- Fixed foot of a welding robot; carries its vertical turning axis and houses electronics. Datum: that axis at floor level, x rearward.
- Floor: M16 screws at (100, ±216) and (−256, 0); 30 mm locating sleeves, 10 mm deep, around the first two.
- Hollow axle on a face at z = 120: pilot 120 mm × 3, eight M12 from below on a 92 mm circle, 8 mm dowel at (−46, 0). A 58 mm cable tube passes down.
- Stop pin, 24 mm, pivots at (−208, 0, 64) on a 12 mm dowel and tips 20° each way.
- Two plug housings at the rear corners: window 82 × 35, M4 at 103 × 32.
- Sheet covers, sealed all round: lid on ten M6, rear panel on four M6, 2 mm sole plate on eight M4.
- Brake-release box on top at (196, −196): 32 mm hole, two M4. Inside, a cable bracket on two M5 and an earth block on one M5.
- A 110 × 130 mm circuit board, centred at (238, 42), comes out from above.
- Loads in normal work: 1,400 N m about the axis, 1,600 N m tilting, 1.9 kN weight.
- Lifted by two M12 eyebolts.
- Dusty hall, IP54. 500 a year.

The tilting moment has to reach three floor screws. The shortest lever is 356 mm, so in normal work one screw sees at most 1,600/0.356 = 4.5 kN. Strength is easy; the base must above all be stiff and closed.

Sand-cast iron gives the stiffness in one piece, with a single core for the room inside. That room is open below, and the sole plate closes it against dust. Walls are 12 mm nominal and drafted by 1.5°; where they take the screws of lid, rear panel and plugs they are thicker: 24 mm at the bay's top and rear, 18 mm at the sloping corners. Five radial ribs tie the hub to the walls, three of them running straight at the feet. Under the axle the hub leaves 23 mm beneath the M12 heads.

The feet are 37 mm thick and stand in pockets that are open outward, so the floor screws go in from outside. Only their 44 mm pads touch the floor; the rest ends 5 mm above it.

The rear rises from 100 to 128 mm to make an electronics bay. Its 112 × 232 mm top opening just passes the board. Sloping corners carry the plugs, and the stop pin leans on the inclined ends of its own well.

The model, in FreeCAD:

```python
"""Base."""

import math
import FreeCAD as App
import Part
from FreeCAD import Vector

DRAFT = math.tan(math.radians(1.5))
STOCK = 3  # on cast faces that are machined
LEAD_IN = 0.5
MARK = dict(d=2, depth=0.6)  # drilled on both sides of each joint: they stand in line at the axis's zero
PITCH = {4: 0.7, 5: 0.8, 6: 1, 12: 1.75}
CLEARANCE = {12: 13.5, 16: 18.5}  # cap screws are 12.9; all screws take a thread locker that also seals
COUNTERBORE = {12: 20, 16: 34}
TAPER_BEARING = {"32924": (120, 165, 29)}  # ISO 355


def polar(r, angle, about=(0, 0)):
    return about[0] + r * math.cos(math.radians(angle)), about[1] + r * math.sin(math.radians(angle))


def heading(a, b):
    return math.degrees(math.atan2(b[1] - a[1], b[0] - a[0]))


def ring_of(count, circle, start=0):
    return [polar(circle / 2, start + 360 * k / count) for k in range(count)]


def oblong(x0, x1, y0, y1, r):
    return [(x0 + r, y0 + r, r), (x1 - r, y0 + r, r), (x1 - r, y1 - r, r), (x0 + r, y1 - r, r)]


MAIN = dict(bearing="32924", bolt=12, bolt_circle=92, dowel=8)  # axes 1 and 2, 132 : 1
AXLE_BOLTS, AXLE_PILOT = 8, 3
AXLE_1_Z = 120
STOP_PIN = dict(radius=208, pivot=64, d=24, below=14, lean=20, dowel=(12, 50))  # axis 1: it tips aside for the full turn, and bends in a crash
BASE_LENGTH, BASE_WIDTH, BASE_FRONT, BASE_WALL = 648, 484, -307, 12
BASE_REAR, BASE_HALF = BASE_FRONT + BASE_LENGTH, BASE_WIDTH / 2
BASE_PLAN = [(BASE_FRONT + 190, 0, 190), (0, 0, BASE_HALF), (BASE_REAR - 12, 12 - BASE_HALF, 12), (BASE_REAR - 12, BASE_HALF - 12, 12), (0, 0, BASE_HALF)]
BASE_SOLE, BASE_DECK, BASE_EDGE = 5, 100, 14
BASE_DOME = [(214, BASE_DECK), (210, 105), (198, 106), (168, 112), (160, 117), (128, 119), (120, AXLE_1_Z + AXLE_PILOT)]  # radius, height
BASE_HUB, BASE_HUB_Z, BASE_CORED, BASE_RIB, BASE_RIB_Z = 72, 97, 30, 15, 16
BASE_POST = dict(section=oblong(91, 133, 10, 40, 6), foot=68)  # hangs from the deck, for the cable bracket
BAY_FRONT, BAY_TOP, BAY_REAR, BAY_HALF = 138, 128, 333, 146
BAY_RAMP, BAY_BEVEL, BAY_BEVEL_ANGLE = 22, 312, 35
SLOPE_TOP, SLOPE_ANGLE, SLOPE_FOOT, SLOPE_EDGE = 250, 55, 20, 5
FOOT_HOLES = [(100, -216), (100, 216), (-256, 0)]  # M16
FOOT_HEIGHT = 37
FOOT_POCKET = 70
FOOT_PAD = 22
FOOT_SLEEVE = dict(d=30, depth=10)  # in both rear feet, for two 30 H7 seats in the floor
LIFTING_HOLES, EYEBOLT = [(0, -224), (0, 224)], dict(thread=12, length=24, seat=32)  # for DIN 580 M12, 340 kg each
DECK_HOLES = [(x, y) for x in (-56, 56) for y in (-214, 214)]
ZERO_POST = dict(angle=-48.5, screw=205, mark=231, half=11)  # axis 1's mark, and a tapped seat for the gauge
LID_OPENING = oblong(182, 294, -116, 116, 14)
LID_SCREWS = [(x, y) for x in (172, 238, 270) for y in (-130, 130)] + [(303, y) for y in (-126, -42, 42, 126)]
PANEL_OPENING = oblong(-116, 116, 26, 101, 14)
PANEL_SCREWS = [(y, z) for y in (-129, 129) for z in (36, 96)]
CONNECTOR = dict(y=197, down=64, width=43, flange=113, holes=(103, 32), cut_out=(82, 35))  # size 16B
BRAKE_BOX = dict(at=(196, -196), hole=32, screws=48)
SOLE_SCREWS = [(x, y * side) for x, y in ((-200, 156), (-20, 228), (240, 230), (321, 132)) for side in (-1, 1)]
EARTH_LUG, EARTH_SCREW = oblong(268, 322, -100, -80, 9), (278, -90, 20.5)
BRACKET = dict(screws=[(-28, -10), (-28, 10)])


def facing(turn):
    return lambda x=0, y=0, z=0: App.Placement(Vector(x, y, z), turn)


def turned(angle):
    return App.Placement(Vector(0, 0, 0), App.Rotation(Vector(0, 0, 1), angle))


FLIP = App.Rotation(Vector(1, 0, 0), 180)
REARWARD = App.Rotation(Vector(1, 1, 1), 120)  # x along y, y along z, z along x
up, down = facing(App.Rotation()), facing(FLIP)  # places whose z points that way
rear, front = facing(REARWARD), facing(REARWARD * FLIP)


def put(at, shape):
    return shape.transformed(at.toMatrix())


def outline(circles, inset=0, z=0):
    """The wire round the circles and their tangents, made smaller all round by inset."""
    if len(circles) == 1:
        x, y, r = circles[0]
        return Part.Wire(Part.makeCircle(r - inset, Vector(x, y, z)))
    normals = [heading(a, b) - math.degrees(math.acos(max(-1, min(1, (a[2] - b[2]) / math.dist(a[:2], b[:2])))))
               for a, b in zip(circles, circles[1:] + circles[:1])]
    arcs = []
    for (x, y, r), start, end in zip(circles, normals[-1:] + normals, normals):
        sweep = (end - start) % 360
        radius = max(r - inset, min(r, 3))
        centre = polar((r - inset - radius) / max(math.cos(math.radians(sweep / 2)), 0.1), start + sweep / 2, (x, y))
        arcs.append([Vector(*polar(radius, start + sweep * k / 2, centre), z) for k in range(3)])
    edges = []
    for arc, following in zip(arcs, arcs[1:] + arcs[:1]):
        edges.append(Part.Arc(*arc).toShape())
        edges.append(Part.LineSegment(arc[2], following[0]).toShape())
    return Part.Wire(edges)


def pad(circles, low, high):
    """Extrudes an outline from low to high."""
    return Part.Face(outline(circles, z=low)).extrude(Vector(0, 0, high - low))


def drafted(circles, *levels):
    """Lofts an outline straight through levels (height, inset)."""
    return Part.makeLoft([outline(circles, inset, height) for height, inset in levels], True, True)


def boss(circles, root, tip, inset=0, slope=DRAFT):
    """An outline that narrows with its draft from root to tip."""
    return drafted(circles, (root, inset), (tip, inset + abs(tip - root) * slope))


def trim(shape, point, normal, inset=0):
    """Takes off all that lies beyond a plane."""
    beyond = Part.makeBox(2000, 2000, 1000, Vector(-1000, -1000, -inset))
    return shape.cut(put(App.Placement(point, App.Rotation(Vector(0, 0, 1), normal)), beyond))


def spun(points):
    """Revolves points (diameter, z) about z."""
    profile = [Vector(d / 2, 0, z) for d, z in points]
    return Part.Face(Part.makePolygon(profile + profile[:1])).revolve(Vector(0, 0, 0), Vector(0, 0, 1), 360)


DRILL_POINT = math.tan(math.radians(20)) / 2  # 140 degrees


def at_each(at, points, z=0):
    return [at * up(p[0], p[1], z) for p in points]


def cuts(kind, places, size, depth, above=0):
    """The solids to cut away for holes of one kind, which go down from their places."""
    points = [(size, above), (size, -depth)]
    if kind == "bore":
        points = [(size + 2 * LEAD_IN, 0), (size, -LEAD_IN), points[1]]
    d, end = size, depth
    if kind == "tap":
        d, end = round(size - PITCH[size], 2), depth + 2 * PITCH[size]
    elif kind == "ream":
        d, end = round(size - 0.2, 1), depth + 1
    if kind in ("tap", "ream"):
        points += [(d, -depth), (d, -end)]
    point = d * DRILL_POINT if kind in ("tap", "ream", "drill") and d < 20 else 0
    tool = spun([(0, points[0][1]), *points, (0, -end - point)])
    return [put(at, tool) for at in places]


def screw_holes(places, size, depth, above):
    """Clearance holes under screw heads, counterbored through what stands above."""
    return cuts("drill", places, CLEARANCE[size], depth + 1) + cuts("spot", places, COUNTERBORE[size], 0, above)


def axle_mount_cuts(t):
    """Pilot, dowel hole and bolt holes for the axle that stands on the base."""
    bolts = ring_of(AXLE_BOLTS, t["bolt_circle"], 180 / AXLE_BOLTS)
    return [*cuts("bore", [up(z=AXLE_1_Z + AXLE_PILOT)], TAPER_BEARING[t["bearing"]][0], AXLE_PILOT),
            *cuts("ream", [up(*polar(t["bolt_circle"] / 2, 180), AXLE_1_Z)], t["dowel"] + 0.02, 9),
            *screw_holes([down(*p, BASE_HUB_Z) for p in bolts], t["bolt"], AXLE_1_Z - BASE_HUB_Z + AXLE_PILOT, 3)]


SLOPE = {side: App.Placement(Vector(SLOPE_TOP, side * CONNECTOR["y"], BAY_TOP), App.Rotation(Vector(0, 1, 0), SLOPE_ANGLE)) * up(CONNECTOR["down"])
         for side in (-1, 1)}
CONNECTOR_SCREWS = [(x * CONNECTOR["holes"][0] / 2, y * CONNECTOR["holes"][1] / 2) for x in (-1, 1) for y in (-1, 1)]
BRAKE_SCREWS = ring_of(2, BRAKE_BOX["screws"])
BASE_BRACKET = down(112, 0, BASE_POST["foot"]) * turned(90)
GAUGE_SEAT = up(*polar(ZERO_POST["screw"], ZERO_POST["angle"]), BAY_TOP)


def foot_pocket(x, y):
    reach, half = 26, FOOT_POCKET / 2
    return oblong(x - half, x + half, *sorted((y - math.copysign(reach, y), 1.4 * y)), 12) if y else oblong(1.4 * x, x + reach, -half, half, 12)


PIN_PIVOT = front(-STOP_PIN["radius"], 0, STOP_PIN["pivot"])


def pin_well(wall):
    """The well in which the stop pin stands; the pin leans on its sloping ends."""
    radius, pivot, d, lean = STOP_PIN["radius"], STOP_PIN["pivot"], STOP_PIN["d"], math.radians(STOP_PIN["lean"])
    reach = lambda z: (z - pivot) * math.tan(lean) + d / 2 / math.cos(lean) + 0.05
    floor, waist = pivot - STOP_PIN["below"] - 7 - wall, pivot + 16
    levels = [(z, d / 2 + 0.5 + (z - floor) * DRAFT + wall, half + wall)
              for z, half in ((floor, reach(waist) - 1.3), (waist, reach(waist)), (BAY_TOP, reach(BAY_TOP)))]
    return Part.makeLoft([outline(oblong(-radius - x, -radius + x, -y, y, 4 + wall), z=z) for z, x, y in levels], True, True)


def base_form(wall=0, sole=BASE_SOLE):
    """The base as one solid; with a wall, the room inside it."""
    taper = lambda z: (z, wall + (z - BASE_SOLE) * DRAFT)
    bay = drafted(BASE_PLAN, taper(sole), taper(BAY_TOP - 2 * wall))
    bay = trim(bay, Vector(BAY_FRONT, 0, BASE_DECK), Vector(BASE_DECK - BAY_TOP, 0, BAY_RAMP), wall)
    bay = trim(bay, Vector(BAY_FRONT - BAY_RAMP, 0, 0), Vector(-1, 0, 0))

    deck, end = BASE_DECK - wall, BAY_FRONT + 2 * BAY_RAMP
    form = drafted(BASE_PLAN, taper(sole), taper(deck))
    form = trim(form, Vector(end, 0, 0), Vector(1, 0, 0))
    rim = [e for e in form.Edges if e.CenterOfMass.z > deck - 0.1 and e.CenterOfMass.x < end - 0.1]
    form = form.makeFillet(BASE_EDGE - wall, rim)
    dome = spun([(0, 60), (2 * BASE_DOME[0][0], 60), *[(2 * r, z - wall) for r, z in BASE_DOME], (0, BASE_DOME[-1][1] - wall)])
    form = form.fuse(dome).removeSplitter()
    form = form.fuse(bay).removeSplitter()
    form = trim(form, Vector(BAY_BEVEL, 0, BAY_TOP), Vector(math.tan(math.radians(BAY_BEVEL_ANGLE)), 0, 1), 2 * wall)

    # behind the rear panel
    form = form.cut(pad(oblong(BAY_REAR - 2 * wall, 500, -300, 300, 5), -50 if wall else SLOPE_FOOT - 8, 200))
    for side, at in SLOPE.items():  # the sloping corners that carry the connectors
        corner = boss(oblong(200, 420, *sorted((side * (BAY_HALF - wall - 2), side * 300)), 5), 200, -50 if wall else SLOPE_FOOT)
        form = form.cut(trim(corner, at.Base, at.Rotation.multVec(Vector(0, 0, -1)), 1.5 - 1.6 * wall))
    if not wall:
        edges = []
        for side, at in SLOPE.items():
            point = Part.Vertex((at * up(0, side * (BASE_HALF - CONNECTOR["y"]))).Base)
            edges.append(min(form.Edges, key=lambda e: e.distToShape(point)[0]))
        form = form.makeFillet(SLOPE_EDGE, edges)
    for x, y in FOOT_HOLES:
        form = form.cut(boss(foot_pocket(x, y), BAY_TOP, -50 if wall else FOOT_HEIGHT + 2, inset=-wall, slope=2 * DRAFT))
    return form.cut(pin_well(wall))


def base_room():
    room = base_form(BASE_WALL, -25)
    room = room.cut(boss([(0, 0, BASE_HUB)], BAY_TOP, BASE_HUB_Z - 2))
    room = room.cut(boss(BASE_POST["section"], BAY_TOP, BASE_POST["foot"]))
    rib = boss(oblong(BASE_HUB - 8, 290, -BASE_RIB / 2 - 1, BASE_RIB / 2 + 1, 2), BAY_TOP, BASE_RIB_Z)
    for angle in [heading((0, 0), foot) for foot in FOOT_HOLES] + [125, -125]:
        room = room.cut(put(turned(angle), rib))
    for point in LIFTING_HOLES:
        room = room.cut(boss([(*point, 16)], BAY_TOP, BASE_DECK - EYEBOLT["length"] - 13))
    for lug in [EARTH_LUG] + [[(*point, 8)] for point in SOLE_SCREWS]:
        room = room.cut(pad(lug, -STOCK - 1, 22))
    room = room.fuse(pad([(0, 0, BASE_CORED)], BASE_RIB_Z, BASE_DOME[-1][1])).removeSplitter()
    long, wide = (v / 2 for v in CONNECTOR["cut_out"])
    for at, window in ((up(z=BAY_TOP), LID_OPENING), (rear(BAY_REAR), PANEL_OPENING), *[(at, oblong(-long, long, -wide, wide, 9)) for at in SLOPE.values()]):
        room = room.fuse(put(at, pad(window, -2 * BASE_WALL - 2, 3 * STOCK))).removeSplitter()
    return room


def base_skin():
    skin = base_form()
    for point in LIFTING_HOLES:
        skin = skin.fuse(boss([(*point, 16)], BASE_DECK - 20, BASE_DECK + 1)).removeSplitter()
    half = ZERO_POST["half"]
    post = boss(oblong(ZERO_POST["screw"] - half, ZERO_POST["mark"] + 18, -half, half, 4), BASE_DECK - 2, BAY_TOP)
    skin = skin.fuse(put(turned(ZERO_POST["angle"]), post)).removeSplitter()
    for point in FOOT_HOLES:
        skin = skin.fuse(pad([(*point, FOOT_PAD)], 0, BASE_SOLE)).removeSplitter()
    return skin


def base_cuts():
    top, back, brake = up(z=BAY_TOP), rear(BAY_REAR), up(*BRAKE_BOX["at"], BAY_TOP)
    long, wide, eyes = CONNECTOR["flange"] / 2 + 2, CONNECTOR["width"] / 2 + 6, at_each(up(), LIFTING_HOLES, BASE_DECK - 2)
    dowel, dowel_length = STOP_PIN["dowel"]
    return [*axle_mount_cuts(MAIN), *cuts("tap", at_each(BASE_BRACKET, BRACKET["screws"]), 5, 10),
            *screw_holes(at_each(up(), FOOT_HOLES, FOOT_HEIGHT), 16, FOOT_HEIGHT, 3),
            *cuts("bore", [down(*p) for p in FOOT_HOLES[:2]], FOOT_SLEEVE["d"], FOOT_SLEEVE["depth"]),
            *cuts("ream", [PIN_PIVOT * up(z=dowel_length / 2 + 1)], dowel, dowel_length + 1),
            *cuts("spot", eyes, EYEBOLT["seat"], 0, 9), *cuts("tap", eyes, EYEBOLT["thread"], EYEBOLT["length"]),
            *cuts("tap", at_each(up(), DECK_HOLES, BASE_DECK), 5, 6),
            *cuts("drill", [up(*polar(ZERO_POST["mark"], ZERO_POST["angle"]), BAY_TOP)], MARK["d"], MARK["depth"], 2),
            *cuts("tap", [GAUGE_SEAT], 6, 12),
            *cuts("tap", at_each(top, LID_SCREWS), 6, 10), *cuts("spot", [up(*EARTH_SCREW)], 26, 0, 2), *cuts("tap", [up(*EARTH_SCREW)], 5, 10.5),
            *cuts("spot", [brake], BRAKE_BOX["hole"], 2 * BASE_WALL + 1), *cuts("tap", at_each(brake, BRAKE_SCREWS), 4, 9),
            *cuts("tap", at_each(back, PANEL_SCREWS), 6, 10),
            *[put(at, pad(oblong(-long, long, -wide, wide, 6.5), 0, 2)) for at in SLOPE.values()],
            *[cut for at in SLOPE.values() for cut in cuts("tap", at_each(at, CONNECTOR_SCREWS), 4, 9.5)],
            *cuts("tap", [down(*p, BASE_SOLE) for p in SOLE_SCREWS], 4, 10)]


base = base_skin().cut(base_room())
base = base.cut(base_cuts())

result = base
Part.show(result)
```
